This hub joins a robotic mower's blade disc to its motor. Datum is the face against which the disc seats, heights upward along the shaft.

- The shaft ends in a 5.92 mm square from -5.5 to +6. There an 8 mm round shoulder begins. An M4 screw with a 9 mm washer enters the shaft from below.
- The disc is plastic, 3 mm thick, with a 16.1 mm centre bore. Three M4 × 8 screws come up through it on a 14 mm radius.
- Fixed screw heads stand 6.9 mm above the datum, from 15 to 23 mm radius. The fixed cup that holds the motor comes lower still: its nose ends 6.5 mm above the datum, from 6 to 13.7 mm radius.

It turns at 2,500 rpm with 0.15 N m, 0.3 at peak. The disc carries blades at 110 mm radius, so it must run true. Wet grass reaches it, and the disc comes off for service. We need 20,000 a year.

True running and threads that survive repeated service both speak for metal. Aluminium 6061-T6 turns fast and doesn't rust in wet grass.

A flange 40 mm across gives the disc a wide seat. It is 6 mm thick, which brings its back to the shaft's shoulder, leaves 0.5 mm under the cup's nose and 0.9 mm under the fixed screw heads, and gives the disc screws 5 mm of thread. A 16 mm spigot centres the disc. It is 6 mm long, so the square hole runs through 12 mm in all and ends 0.5 mm past the shaft. The washer therefore pulls the hub, not the shaft, against the shoulder.

Spigot, seat and bore are cut in one chucking, so they share an axis. The bore is 6.2 mm, slightly over the 6 mm square, and the broach has only the corners to cut. At 0.3 N m those corners see about 2 MPa. The three M4 holes are tapped in a jig.

CAD program (build123d, mm):

```python
"""Disc hub."""

import math
from build123d import *

SUB = Mode.SUBTRACT
DRAFT = 1.0


def slope(height, angle=DRAFT):
    return abs(height) * math.tan(math.radians(angle))


def polar(radius, angle, centre=(0, 0)):
    return centre[0] + radius * math.cos(math.radians(angle)), centre[1] + radius * math.sin(math.radians(angle))


def circle_of(radius, count, start=0.0, centre=(0, 0)):
    return [polar(radius, start + k * 360 / count, centre) for k in range(count)]


def profile(*points):
    """A half section (r, z), to revolve about z."""
    return Face(Wire.make_polygon([(r, 0, z) for r, z in points]))


def outline(points, radius=0.0, grow=0.0, z=0.0):
    """A flat face on an anticlockwise polygon with round corners, grown by grow."""
    points = [Vector(*p) for p in points]
    ways = [(b - a).normalized() for a, b in zip(points, points[1:] + points[:1])]
    runs = []
    for p, a, b in zip(points, ways[-1:] + ways, ways):
        p = p + Vector(a.Y + b.Y, -a.X - b.X) * (grow / (1 + a.dot(b))) + Vector(0, 0, z)
        turn = math.atan2(a.cross(b).Z, a.dot(b))
        r = radius + math.copysign(1, turn) * grow if radius else 0
        leg = r * math.tan(abs(turn) / 2)
        runs.append((p - a * leg, p + (b - a).normalized() * (r / math.cos(turn / 2) - r), p + b * leg))
    lines = [Edge.make_line(a[2], b[0]) for a, b in zip(runs, runs[1:] + runs[:1])]
    return Face(Wire([e for run, line in zip(runs, lines) for e in ([Edge.make_three_point_arc(*run)] if radius else []) + [line]]))


def oblong(width, length, x=0.0, y=0.0):
    return [(x + a * width / 2, y + b * length / 2) for a, b in ((1, -1), (1, 1), (-1, 1), (-1, -1))]


def block(points, radius, root, tip, grow=0.0, draft=DRAFT):
    """A drafted prism that has its outline at the height root and narrows toward the height tip."""
    return Solid.make_loft([outline(points, radius, g, z).outer_wire() for g, z in ((grow, root), (grow - slope(tip - root, draft), tip))], ruled=True)


def peg(place, root, tip, d, draft=DRAFT):
    """A drafted boss or core pin, d across at its tip."""
    plane = Plane((*place[:2], root), z_dir=(0, 0, tip - root))
    return Solid.make_cone(d / 2 + slope(tip - root, draft), d / 2, abs(tip - root), plane) if draft else Solid.make_cylinder(d / 2, abs(tip - root), plane)


def pin(place, root, tip, d):
    return peg(place, root, tip, d, 0)


HUB_R = 20
HUB_FLANGE = 6
HUB_SPIGOT_R = 8
HUB_SPIGOT = 6
HUB_SCREWS = circle_of(14, 3, 30)
HUB_SQUARE = 6
HUB_BORE = 6.2
HUB_CHAMFER = 0.5

bore, c = HUB_BORE / 2, HUB_CHAMFER
with BuildPart() as hub:
    revolve(profile((bore, -HUB_SPIGOT), (HUB_SPIGOT_R - c, -HUB_SPIGOT), (HUB_SPIGOT_R, c - HUB_SPIGOT), (HUB_SPIGOT_R, 0), (HUB_R, 0), (HUB_R, HUB_FLANGE), (bore, HUB_FLANGE)), Axis.Z)
    add([block(oblong(HUB_SQUARE, HUB_SQUARE), 0, -HUB_SPIGOT, HUB_FLANGE, draft=0)] + [pin(p, 0, HUB_FLANGE, 4) for p in HUB_SCREWS], mode=SUB)

result = hub.part
```
